A wrist exoskeleton needs end stops that a technician can set for each patient. A 3 mm steel dowel on the drive's rocker swings on a 10.6 mm radius and must be caught at both ends.

From the rocker's pivot, angles counted from the direction of the hand, away from the arm:
- The dowel's centre travels from 90° to 158° at the widest setting.
- It strikes the heads of two M2 cap screws, 3.8 mm across and 2 high, which this part holds. They must be movable in steps of 20° or less.
- The part lies in a nylon seat 3 mm deep, open away from the arm, round a hub of 4.65 mm radius. Toward the hand, a wall of the seat stands 2.85 mm from the pivot and reaches 8.1 mm away from the arm. Behind the hub, the seat ends at a shoulder 1.3 mm from the pivot toward the arm. The part must slide out for setting.
- Two M2.5 screws come through the seat from below, at radius 6.9 mm, 88° and 134°.
- A push on the hand puts up to 320 N on one screw head.

Yearly number: 100.

The dowel and a screw head touch when their centres are 3.4 mm apart, which is 18.5° on the 10.6 mm radius. The outermost screws therefore stand at 71.5° and 176.5°. Eight M2 holes fill that arc at 15° steps, finer than the 20° asked.

Neighbouring holes are 2.77 mm apart, which leaves a web of under 0.8 mm. Threads in nylon would not hold 320 N there, so the part is stainless 304, and 3 mm thick to fill the seat and give the M2 × 3 screws their full length.

A flat outline is cheapest by laser; the holes are then drilled and tapped. The edge follows the row at 1.8 mm from the hole centres, and a 4.8 mm radius clears the hub by 0.15 mm. A straight flank 2.7 mm from the pivot clears the seat's wall by as much, and so does the lower edge the shoulder. Two tapped M2.5 holes take the screws from below. With those out, the plate slides free and both stop screws can be moved on the bench.

The model, in build123d:

```python
"""Dorsal stop plate."""

import math
from dataclasses import dataclass
from build123d import *

ARM_Z = 38  # above the table
HAND_POST_X = 71.2  # the cuff posts stand at x = 0
PITCH = 25
BAR_W = 6.4
BAR_T = 6.7
LAND_T = 0.3
LAYER = BAR_T + LAND_T
PIN_HOLE = 2  # a punch drives the pin out through it
SERVO_L = 41
SERVO_W = 23.5
SERVO_REAR = 13.4  # from the shaft to the elbow end
SERVO_FRONT = SERVO_L - SERVO_REAR
SERVO_SCREW_D = 2.5
SERVO_SCREW_Y = 6
SERVO_SOCKETS = ((-5, -28), (5, -11.5))  # two bus sockets in the elbow end, at y and z
CRANK_R = 14.5
STOP_R = 10.6  # from the rocker's pivot
STOP_PIN_D = 3
STOP_SCREW_D = 2
STOP_HEAD_D = 3.8
STOP_MEET = math.degrees(2 * math.asin((STOP_PIN_D + STOP_HEAD_D) / 4 / STOP_R))  # between dowel and screw, when they touch
STOP_PLATE_T = 3
STOP_RIM = 1.8
STOP_HUB_R = 4.8
STOP_FLANK = 2.7
STOP_FIX_R, STOP_FIX_ANGLES = 6.9, (88, 134)  # two screws from below
FRAME_TOP, FRAME_BOTTOM = -15.6, -22.7
FRAME_MID = (FRAME_TOP + FRAME_BOTTOM) / 2
CHEEK_T = 2.6
BUSH_FLANGE_T = 0.6
FLOAT_PIN = 14


def polar(length, angle):
    return Vector(length * math.cos(math.radians(angle)), length * math.sin(math.radians(angle)))


@dataclass(frozen=True)
class Linkage:
    """One drive module. The carrier's bar AB and the rocker AC start two parallelograms, ABDC and DEGF,
    so that the hand link FG turns with the rocker about the point 2 x AB, inside the wrist.
    A float at the hand swivel takes up that point's distance from the wrist's axis."""

    name: str
    side: int  # r along +y or -y of its frame
    pivot: tuple  # A, from the arm's centre line
    normal: tuple
    base_angle: float
    rocker_angle: float
    lug: tuple  # the coupler's pin, along and across the rocker
    lug_root: float
    shaft: tuple
    crank_angle: float
    coupler_t: float
    coupler_mouth: float  # the hole over the crank pin
    boss_r: tuple  # the base swivel's boss, from the arm outward
    web_r: float
    block_r: tuple  # the hand block, from the arm outward
    block_z: float  # the hand swivel's axis
    swing: tuple  # the rocker's, with the stops in their outermost holes
    stop_lead: float  # the dowel, in degrees ahead of the rocker
    stop_step: float  # degrees from hole to hole
    post_seat: float  # from the cuff post's end to the head of its pin
    socket: tuple  # the one of the servo's that takes the lead

    @property
    def plane(self):
        return Plane(Vector(self.pivot) + Vector(0, 0, ARM_Z), x_dir=(1, 0, 0), z_dir=self.normal)

    @property
    def boss_x(self):
        return -self.pivot[0]

    @property
    def block_x(self):
        return HAND_POST_X - self.pivot[0]

    @property
    def outward(self):
        return self.plane.y_dir * self.side

    @property
    def pins(self):
        ab, ac = polar(PITCH, self.base_angle), polar(PITCH, self.rocker_angle)
        return {
            "A": Vector(), "B": ab, "C": ac, "D": ab + ac, "E": ab + 2 * ac, "F": 2 * ab + ac, "G": 2 * ab + 2 * ac,
            "P": polar(self.lug[0], self.rocker_angle) + polar(self.lug[1], self.rocker_angle + 90),
            "Q": Vector(self.shaft) + polar(CRANK_R, self.crank_angle),
            "S": Vector(self.shaft),
            "H": 2 * ab + ac + polar(FLOAT_PIN, self.rocker_angle),
        }

    def local(self, x, r, z=0):
        return Vector(x, self.side * r, z)

    def point(self, x, r, z=0):
        return self.plane.from_local_coords(self.local(x, r, z))

    def at(self, pin, z=0, angle=0):
        p = self.pins[pin]
        return Location(self.plane) * Location(self.local(p.X, p.Y, z), (0, 0, self.side * angle))

    def facing(self, x, r, z, way=1):
        """A place whose z axis points away from the arm, or toward it."""
        return Location(Plane(self.point(x, r, z), x_dir=(1, 0, 0), z_dir=self.outward * way))

    def crank_turn(self, rocker_turn):
        """How far the crank turns for a turn of the rocker."""
        p, q, s = (self.pins[k] for k in "PQS")
        reach = p.rotate(Axis.Z, rocker_turn) - s
        corner = math.acos((CRANK_R**2 + reach.length**2 - (q - p).length ** 2) / (2 * CRANK_R * reach.length))
        return round(math.degrees(math.atan2(reach.Y, reach.X) + corner) - self.crank_angle, 1)

    @property
    def cuff_post(self):
        """Its end, on which the bush's flange bears."""
        return self.facing(self.boss_x, self.boss_r[0] - BUSH_FLANGE_T, -LAYER)

    @property
    def hand_swivel(self):
        return self.facing(self.block_x, self.block_r[0], self.block_z)

    @property
    def cheek_r(self):
        return self.shaft[1] - SERVO_W / 2 - CHEEK_T

    @property
    def end_screw(self):
        """Under the head of the screw in the servo's wrist end: x, r and z."""
        return self.shaft[0] + SERVO_FRONT + CHEEK_T, self.shaft[1] + SERVO_SCREW_Y, FRAME_MID

    @property
    def stop_pin(self):
        """Along and across the rocker."""
        return polar(STOP_R, self.stop_lead)

    @property
    def stop_angles(self):
        first = self.rocker_angle + self.swing[0] + self.stop_lead - STOP_MEET
        return [first + k * self.stop_step for k in range(round((self.swing[1] - self.swing[0] + 2 * STOP_MEET) / self.stop_step) + 1)]

    @property
    def stop_holes(self):
        return [polar(STOP_R, angle) for angle in self.stop_angles]


DORSAL = Linkage("Dorsal", 1, (7, -7, 50.5), (0, -1, 0), base_angle=-55, rocker_angle=53, lug=(15.5, 7.8), lug_root=14.5,
                 shaft=(-40.2, -6.1), crank_angle=86, coupler_t=4.5, coupler_mouth=PIN_HOLE,
                 boss_r=(-18.3, -8.3), web_r=-16.5, block_r=(-18.4, -10.2), block_z=-11,
                 swing=(-30, 38), stop_lead=67, stop_step=15, post_seat=11.1, socket=SERVO_SOCKETS[0])
STOP_FIXINGS = [polar(STOP_FIX_R, angle) for angle in STOP_FIX_ANGLES]


def bar_outline(*points, width=BAR_W):
    """Round-ended bars from point to point, as a sketch of their own."""
    with BuildSketch(mode=Mode.PRIVATE) as outline:
        for a, b in zip(points, points[1:]):
            SlotCenterPoint((a + b) / 2, b, width)
    return outline.sketch


def stop_row(m, radius=STOP_R):
    return Edge.make_circle(radius, start_angle=m.stop_angles[0], end_angle=m.stop_angles[-1])


def stop_room(m, play=0.0):
    """What the seat leaves free: it is open away from the arm, and reaches round the hub of the rocker's pivot."""
    first, *_, last = m.stop_holes
    flank, front, back, far = STOP_FLANK + play, first.Y - STOP_RIM - play, last.Y - STOP_RIM - play, 2 * STOP_R
    with BuildSketch(mode=Mode.PRIVATE) as room:
        Polygon((flank, back), (flank, front), (far, front), (far, far), (-far, far), (-far, back), align=None)
        add(bar_outline(Vector(), Vector(0, -STOP_R), width=2 * (STOP_HUB_R - play)), mode=Mode.SUBTRACT)
    return room.sketch


def stop_outline(m):
    first, *_, last = holes = m.stop_holes
    with BuildSketch(mode=Mode.PRIVATE) as outline:
        SlotArc(stop_row(m), 2 * STOP_RIM)
        Polygon((first.X, -STOP_R), *holes, (last.X, -STOP_R), align=None)
        add(stop_room(m), mode=Mode.INTERSECT)
    return outline.sketch


m = DORSAL

with BuildPart() as plate:
    extrude(stop_outline(m), amount=STOP_PLATE_T, dir=(0, 0, -1))
    with Locations(*m.stop_holes):
        Hole(STOP_SCREW_D / 2)
    with Locations(*STOP_FIXINGS):
        Hole(SERVO_SCREW_D / 2)
    if m.side < 0:
        mirror(about=Plane.XZ, mode=Mode.REPLACE)

result = plate.part
```
